Each finger of a prosthetic hand swings on a fixed block. The finger's worm walks round a toothed sector that the block must hold still. Datum: knuckle axis, along x; z up the hand, y to its back.

- Seat: face at z = -23, with a hole through it 7.06 mm wide from y = -1.5 to 5.06 and 10 deep. One M3 screw comes from the palm side at z = -28.
- Sector: 4 mm wide, on a 2.5 mm rod through the axis and an M2 cross screw at (y, z) = (-3.2, -5.3).
- Finger's gear housing: 11.3 mm wide, reaching 18.2 mm from the axis, swinging from below the axis out through the back over 90°.
- Finger's cover: 15 mm wide, with an ear of 3.4 mm radius round the rod on each side. When open, its lower edge lies 0.3 mm behind a line from the axis down and back, 42° from the vertical.
- Stops: the finger lands flat at z = -1.5 in front when shut, and at y = -4.6, z = -9.3 to -11 when open.
- A motor's wire pair leaves downward, through an opening in the seat from x = -6.3 to -2.7 and y = -4.3 to 1.5. It starts on a contact board 0.6 mm thick, glued inside the block beside the gear housing, at -x.
- Neighbouring fingers: 18.5, 20 and 22.5 mm pitch.
- Loads: 4.4 Nm on the sector, 314 N on the finger.
- 1,200 a year.

The sector's 4.4 Nm decides this block. Rod and cross screw are 6.2 mm apart, so the screw carries 4.4 / 0.0062 = 710 N, shared by the metal on both sides of the sector. 7075-T6, milled and anodised, bears that in a block only 15 mm wide, which leaves at least 3.5 mm to the next finger.

A well 12.8 mm wide, open at the back, lets the gear housing swing past. Its side walls are 1.1 mm, so they are not asked to hold the rod. Two eyes beside the sector do that, each about 1.5 mm thick with a sloping gusset behind it. They stand on the solid front of the block, which the 4.06 mm slot for the sector divides.

The block's flat top is the closing stop, and the well's floor the opening one, so neither needs an extra part. Below, a tenon 7 mm wide and 8.5 long goes into the seat's hole and carries the M3 thread. A 2.5 mm hole passes the wires.

CAD program (CadQuery, mm):

```python
"""Knuckle block."""

import math
import cadquery as cq

GAP = 0.3
WHEEL_W = 4
DIGIT_W = 15
BLOCK_FRONT, BLOCK_BACK, BLOCK_BASE, BLOCK_TOP, BLOCK_ROUND = -7.5, 13, -23, -1.5, 4
BLOCK_SLOPE = ((BLOCK_FRONT, -9), (-4.7, BLOCK_TOP))
CHEEK_ANGLE = 42  # the side walls' sloping edge, which the open finger's cover clears by 0.3
POCKET_W, POCKET_BASE, POCKET_FLOOR, POCKET_DEEP, POCKET_STEP = 12.8, -19, -0.7, -4.6, -7.6
SLOT_END = -10
WHEEL_SCREW, WHEEL_SCREW_X, WHEEL_SCREW_HOLE = (-3.2, -5.3), 5.3, 2.05
TENON_W = 7
TENON_Y = (-1.5, 5)
TENON_L = 8.5
WIRE_WAY = (-4.5, -2.8)
WIRE_WAY_D = 2.5
ROD_D = 2.5
LUG_R = 3.4
EYE_R = 2.4
EYE_W = 7
EYE_FOOT, EYE_SLANT = -6.3, 35  # the gusset behind each eye
SEAT_H = 10


def across(width, corners):
    """A plate through corners (y, z), centred on x."""
    return cq.Workplane("YZ", origin=(-width / 2, 0, 0)).polyline(corners).close().extrude(width)


def bore(d, low, high, centre=(0, 0)):
    """A round tool along x, with its centre at (y, z)."""
    return cq.Workplane("YZ", origin=(low, 0, 0)).moveTo(*centre).circle(d / 2).extrude(high - low)


def pocket(front, back, low, high):
    """A pocket tool along y, with rounded corners."""
    return (
        cq.Workplane("XZ", origin=(0, back, 0))
        .center(0, (low + high) / 2)
        .rect(POCKET_W, high - low)
        .extrude(back - front)
        .edges("|Y")
        .fillet(2.1)
    )


def edge_at(y, z):
    return cq.selectors.NearestToPointSelector((0, y, z))


def knuckle_block(base, tenon_l):
    """Its top is the closing stop, and the floor of its well the opening stop: the finger lands flat on each."""
    cheek = -BLOCK_BACK / math.tan(math.radians(CHEEK_ANGLE))
    end = base - tenon_l
    block = (
        across(DIGIT_W, [(BLOCK_FRONT, base), (BLOCK_BACK, base), (BLOCK_BACK, cheek), (0, 0), (0, BLOCK_TOP), BLOCK_SLOPE[1], BLOCK_SLOPE[0]])
        .edges(edge_at(*BLOCK_SLOPE[1])).fillet(0.4)
        .edges(edge_at(*BLOCK_SLOPE[0])).fillet(6)
    )
    block = block.cut(bore(2 * (LUG_R + GAP), -DIGIT_W / 2, DIGIT_W / 2))
    outline = (
        cq.Workplane("XY", origin=(0, BLOCK_FRONT, base))
        .rect(DIGIT_W, 2 * BLOCK_BACK - BLOCK_FRONT, centered=(True, False))
        .extrude(-base)
        .edges("|Z")
        .fillet(BLOCK_ROUND)
    )
    block = block.intersect(outline)
    block = block.union(across(TENON_W, [
        (TENON_Y[0], base), (TENON_Y[0], end + 0.4), (TENON_Y[0] + 0.4, end),
        (TENON_Y[1] - 0.4, end), (TENON_Y[1], end + 0.4), (TENON_Y[1], base),
    ]))

    # room for the worm to walk round the sector
    block = block.cut(pocket(POCKET_FLOOR, BLOCK_BACK, POCKET_BASE, 5))
    block = block.cut(pocket(POCKET_DEEP, POCKET_FLOOR, POCKET_BASE, POCKET_STEP))

    # rod and cross screw both pass through block and sector, and so keep the sector from turning
    eye = (
        across(EYE_W, [
            (-4, BLOCK_TOP), (-4, EYE_FOOT), (POCKET_FLOOR, EYE_FOOT),
            (EYE_R, EYE_FOOT + (EYE_R - POCKET_FLOOR) / math.tan(math.radians(EYE_SLANT))),
            (EYE_R, EYE_R), (-1.2, EYE_R),
        ])
        .edges(edge_at(EYE_R, EYE_R)).fillet(2.3)
        .edges(edge_at(-1.2, EYE_R)).fillet(2.3)
    )
    block = block.union(eye).cut(bore(ROD_D, -EYE_W / 2, EYE_W / 2))
    slot = (
        cq.Workplane("XY", origin=(0, BLOCK_FRONT, SLOT_END))
        .rect(WHEEL_W + 0.06, EYE_R - BLOCK_FRONT, centered=(True, False))
        .extrude(EYE_R - SLOT_END)
    )
    block = block.cut(slot)
    wire_way = cq.Workplane("XY", origin=(*WIRE_WAY, base)).circle(WIRE_WAY_D / 2).extrude(POCKET_BASE + 3 - base)
    block = block.cut(wire_way)

    # the sector's M2 cross screw
    return (
        block.cut(bore(2, -DIGIT_W / 2, DIGIT_W / 2, WHEEL_SCREW))
        .cut(bore(WHEEL_SCREW_HOLE, 0, DIGIT_W, WHEEL_SCREW))
        .cut(bore(4, WHEEL_SCREW_X, DIGIT_W, WHEEL_SCREW))
    )


seat_screw = (
    cq.Workplane("XZ", origin=(0, TENON_Y[1], BLOCK_BASE - SEAT_H / 2))
    .circle(3 / 2)  # M3
    .extrude(TENON_Y[1] - TENON_Y[0])
)

result = knuckle_block(BLOCK_BASE, TENON_L).cut(seat_screw)
```
